- Passes the push of a disc-spring stack to the drawbar of a tool-changing router spindle, and stops the drawbar when no tool is in.
- Datum: z = 0 is the last disc's contact face on an empty spindle; z runs rearward.
- Discs, 23 mm outside and 12.2 mm inside, press on their rims with 2.9 kN empty, 3.2 kN with a tool and 4.1 kN open.
- Drawbar: hardened 12.1 mm shank to z = 2, thread M12 × 1.25 from z = 5 to 44.
- Shaft bore: 25.5 mm, ending at z = 21.5.
- Stop lip: 20 mm bore, z = 22 to 25. It is fitted over this part from behind.
- A second nut is then tightened against this part at z = 34, so this one must be held from turning.
- It slides 8 mm forward at each tool change and spins at up to 24,000 rpm.
- 1,500 a year.

The discs push on a 23 mm rim and the bar has a 12 mm thread, so the nut is a thick collar with a long neck. It is turned from 42CrMo4.

- **Guide:** 25.47 mm in the 25.5 mm bore, ground, so the bar's rear end stays centred at speed. It is 22 mm long, which puts its shoulder on the lip. There 2.9 kN on 195 mm² is 15 MPa.
- **Neck:** 19 mm passes the lip with 0.5 mm all round. It stands 9 mm out behind the lip, so the 8 mm stroke leaves 1 mm.
- **Flats:** 17 mm across on the last 6 mm. They lie behind the lip, where a thin spanner reaches them while the second nut is tightened. It may be 5 mm thick: its jaws lie in the 6 mm between the round neck and that nut, where a common 17 mm spanner, about 7 mm thick, would keep the nut from seating.
- **Bore:** 12.5 mm for the first 7 mm, so the bar's hard shank reaches in and guides the last discs.
- **Hardening:** the disc seat is induction-hardened to 52 HRC against rubbing. The hard zone ends 1 mm before the thread.

The model, in build123d:

```python
"""Spring nut."""

from collections import namedtuple
from build123d import *

REAR_AT = 316
REAR_W = 14
COLLAR_AT = REAR_AT + 2 * REAR_W
COLLAR_L = 21
LIP_T = 3
LIP_AT = COLLAR_AT + COLLAR_L - LIP_T
STACK_BORE = 25.5
HOLDER_L = 47.8
STUD_SHOULDER = 19
STUD_END = 24
OVERTRAVEL, DRAW_STROKE, KNOCK_OUT = 2, 8, 0.5  # the stroke counts from the empty spindle, OVERTRAVEL behind clamped
CENTRE_PLAY = 0.03
PETAL_L = 48
HOOK_Z = 8.3
FOOT_Z = 38
PETAL_AT = HOLDER_L + STUD_SHOULDER + OVERTRAVEL - HOOK_Z
SLEEVE_AT = 141
SLEEVE_L = 12
STUB_L = 12
EJECTOR_AT = HOLDER_L + STUD_END + DRAW_STROKE - KNOCK_OUT
EJECTOR_L, EJECTOR_HEAD, EJECTOR_COLLAR = (z - EJECTOR_AT for z in (SLEEVE_AT - 0.5, PETAL_AT + FOOT_Z, PETAL_AT + PETAL_L + 0.5))
DRAWBAR_AT = EJECTOR_AT + EJECTOR_L - STUB_L
STACK_ROOM = 187
STACK_AT = SLEEVE_AT + SLEEVE_L
SPRING_NUT_AT, NECK_D, SPANNER, SPANNER_L = STACK_AT + STACK_ROOM, 19, 17, 6
DRAW_ROOM = DRAW_STROKE + 1
TARGET_AT = COLLAR_AT + COLLAR_L + DRAW_ROOM
TARGET_L = 11
DRAWBAR_L = TARGET_AT + TARGET_L - 1 - DRAWBAR_AT
Thread = namedtuple("Thread", "d pitch start end")
DRAWBAR_REAR = Thread(12, 1.25, SPRING_NUT_AT + 5 - DRAWBAR_AT, DRAWBAR_L)
SPRING_NUT_THREAD = DRAWBAR_REAR._replace(start=7, end=TARGET_AT - SPRING_NUT_AT)
CUT = Mode.SUBTRACT
UP = (Align.CENTER, Align.CENTER, Align.MIN)


def rod(d, z0, z1, mode=Mode.ADD):
    with Locations((0, 0, z0)):
        Cylinder(d / 2, z1 - z0, align=UP, mode=mode)


def bore(d, z0, z1):
    rod(d, z0, z1, CUT)


def bevel(size, *corners):
    """Chamfers the round edges at (diameter, z)."""
    circles = edges().filter_by(GeomType.CIRCLE)
    chamfer([e for e in circles for d, z in corners if abs(2 * e.radius - d) + (e.arc_center - (0, 0, z)).length < 0.001], size)


def flats(across, z0, z1):
    with Locations((0, across, z0), (0, -across, z0)):
        Box(2 * across, across, z1 - z0, align=UP, mode=CUT)


length = SPRING_NUT_THREAD.end
with BuildPart() as nut:
    rod(STACK_BORE - CENTRE_PLAY, 0, LIP_AT - SPRING_NUT_AT)
    rod(NECK_D, 0, length)
    bore(SPRING_NUT_THREAD.d, 0, length)
    bore(SPRING_NUT_THREAD.d + 0.5, 0, SPRING_NUT_THREAD.start)  # the hard shank reaches in, and guides the last discs
    bevel(0.4, (STACK_BORE - CENTRE_PLAY, 0), (NECK_D, length))
    flats(SPANNER, length - SPANNER_L, length)

result = nut.part
```
